Background: a classroom robot has one emergency stop. Its button, the supply socket and the computer socket share a small housing on the bench, at the end of the robot's rail.

Requirements, from the housing's centre on its 4 mm base plate (z = 0, +y away from the robot):
- Stop button on top: 16 mm panel thread, 28 mm deep from the panel's outer face, nut 19 across flats. It is struck by hand.
- Two sockets facing +y: 12 mm panel thread, 15 mm flange, 14 mm deep from the panel's outer face, nut 14 across flats.
- Seven thin cores, in a bundle about 6 mm across, lie on the plate and enter from the -y side at x = 12.
- Two 3 x 12 mm wood screws come up through the plate at x = -21 and 21, y = -4.
- The wiring must be reachable for soldering before the housing is closed.
- Dry room; one housing a year.

The button's depth sets the height: 28 mm below the top face in a 34 mm box leaves 6 mm over the plate for wires. The button sits 8 mm toward the robot, and the sockets at x = -14 and 14 in the opposite wall. Their lugs stay 11 mm clear of the button's body.

One box a year with holes in three faces suits a filament printer. PETG is tough enough to be struck. The box prints with its top on the bed, so the cavity opens upward and needs no support. The open underside also gives access to every lug.

The top is 2.4 mm thick because it takes the blow; the walls are 1.6 mm, thin enough for the panel nuts. Two 7 mm columns merge with the side walls and take the screws in 2.6 mm pilot holes, 12 mm deep. The cores enter through a notch 6.4 mm wide and 8.6 mm high, open at the rim, so the wired box simply drops over them.

The part in build123d (millimetres):

```python
"""Stop box. The stop button stands on its top, and the sockets for supply and host in its back."""

from build123d import *

BOX_SIZE = (50, 42, 34)
BOX_WALL = 1.6
BOX_TOP = 2.4
BOX_CORNER = 3
BOX_BOSSES, BOX_BOSS_D, BOX_PILOT, BOX_NOTCH = [(-21, -4), (21, -4)], 7, 2.6, (12, 6.4, 8.6)  # notch: place, width, height
BUTTON_D = 16
BUTTON_Y = -8
INLET_D = 12
INLET_X = 14
INLET_Z = 14
UP = (Align.CENTER, Align.CENTER, Align.MIN)


def holes(points, d):
    with Locations(*points):
        Circle(d / 2, mode=Mode.SUBTRACT)


width, depth, height = BOX_SIZE
with BuildPart() as box:
    with BuildSketch():
        RectangleRounded(width, depth, BOX_CORNER)
    extrude(amount=height)
    chamfer(box.edges().group_by(Axis.Z)[-1], 0.5)
    with BuildSketch():
        RectangleRounded(width - 2 * BOX_WALL, depth - 2 * BOX_WALL, BOX_CORNER - BOX_WALL)
        holes(BOX_BOSSES, BOX_BOSS_D)
    extrude(amount=height - BOX_TOP, mode=Mode.SUBTRACT)
    with Locations(*BOX_BOSSES):
        Cylinder(BOX_PILOT / 2, 12, align=UP, mode=Mode.SUBTRACT)
    with Locations((0, BUTTON_Y, height)):
        Hole(BUTTON_D / 2 + 0.15)  # panel hole for a 16 mm button
    with BuildSketch(Plane.XZ.offset(-depth / 2)), Locations((-INLET_X, INLET_Z), (INLET_X, INLET_Z)):
        Circle(INLET_D / 2 + 0.15)  # panel holes for M12 sockets
    extrude(amount=BOX_WALL, mode=Mode.SUBTRACT)
    with BuildSketch(Plane.XZ.offset(depth / 2)), Locations((BOX_NOTCH[0], 0)):
        SlotOverall(2 * BOX_NOTCH[2], BOX_NOTCH[1], rotation=90)
    extrude(amount=-BOX_WALL, mode=Mode.SUBTRACT)

result = box.part
```
